- Carries a DNA sample of about 0.2 mL from a tube fitting into the filling port of a nanopore flow cell, at up to 0.8 bar and about 20 microlitres a second.
- Datum: the port's axis and its top face. The port is a 1.6 mm hole.
- A silicone sleeve (4.8 x 1.5 mm, 5 long) goes round the tip and is squeezed to 4 mm against the port. The tip itself must not touch the cell.
- A holder grips the needle in a 1.8 mm groove: down the port's axis, and level to the left at 14.2 mm above the port's face.
- The sequencer ends 27.5 mm left of the port; the fitting belongs beyond that.
- The fitting's hub is glued on, takes 1.6 mm tube 5 mm deep, and its feed comes down from the left at 25 degrees.
- One needed a year.

Hub, sleeve and groove all want 1.6 mm outside, so the choice left is wall and path. I use 316 stainless capillary with a 0.5 mm wall. The 0.6 mm bore holds 0.283 x 57 = 16 microlitres, little beside the sample, and the thick wall resists kinking in a tight bend.

The tip stops 1.2 mm above the port's face. The sleeve, squeezed to 4 mm, still covers 2.8 mm of needle. From the tip it rises 8 mm straight and turns level through a 5 mm radius, about three diameters, which puts the level leg at 14.2 mm, in the groove.

That leg runs 31 mm straight, past the sequencer's end. A second bend of the same radius turns it up by 25 degrees to meet the feed, and an 8 mm straight follows: 5 in the hub and 3 free for the glue's fillet. Both bends lie in one plane, so one former makes the part.

The model, in OpenSCAD:

```openscad
// Loading needle.

$fn = 96;

TUBE_D = 1.6;
NEEDLE_WALL = 0.5;
NEEDLE_R = 5;
NEEDLE_SLANT = 25;
NEEDLE_FEEDS = [8, 31, 8];
eps = 0.01;

// From the hub's end, which is the origin, to the tip, as [x, z].
start = [0, 0];
a = NEEDLE_FEEDS[0] * [cos(NEEDLE_SLANT), -sin(NEEDLE_SLANT)];
b = a + NEEDLE_R * [sin(NEEDLE_SLANT), cos(NEEDLE_SLANT) - 1];
c = b + [NEEDLE_FEEDS[1], 0];
d = c + [NEEDLE_R, -NEEDLE_R];
tip = d - [0, NEEDLE_FEEDS[2]];

// Stations along the path: [x, z, downward pitch].
function station(p, pitch) = [p[0], p[1], pitch];

function needle_path(extra = 0) =
    let (
        n1 = ceil($fn * NEEDLE_SLANT / 360),
        n2 = ceil($fn / 4)
    )
    concat(
        [station(start - extra * [cos(NEEDLE_SLANT), -sin(NEEDLE_SLANT)], NEEDLE_SLANT)],
        [for (i = [0 : n1])
            let (t = NEEDLE_SLANT * (1 - i / n1))
            station(b + NEEDLE_R * [-sin(t), 1 - cos(t)], t)],
        [for (i = [0 : n2])
            let (t = 90 * i / n2)
            station(c + NEEDLE_R * [sin(t), cos(t) - 1], t)],
        [station(tip - [0, extra], 90)]
    );

// A round rod of radius r along the path, longer by extra at both ends.
module rod(r, extra = 0) {
    path = needle_path(extra);
    n = $fn;
    last = len(path) - 1;
    polyhedron(
        points = [
            for (s = path, i = [0 : n - 1])
                let (u = 360 * i / n)
                [s[0] + r * cos(u) * sin(s[2]),
                 r * sin(u),
                 s[1] + r * cos(u) * cos(s[2])]
        ],
        faces = concat(
            [[for (i = [n - 1 : -1 : 0]) i]],
            [for (j = [0 : last - 1], i = [0 : n - 1])
                let (k = (i + 1) % n)
                [j * n + i, j * n + k, (j + 1) * n + k, (j + 1) * n + i]],
            [[for (i = [0 : n - 1]) last * n + i]]
        ),
        convexity = 4
    );
}

module needle() {
    difference() {
        rod(TUBE_D / 2);
        rod(TUBE_D / 2 - NEEDLE_WALL, eps);
    }
}

needle();
```
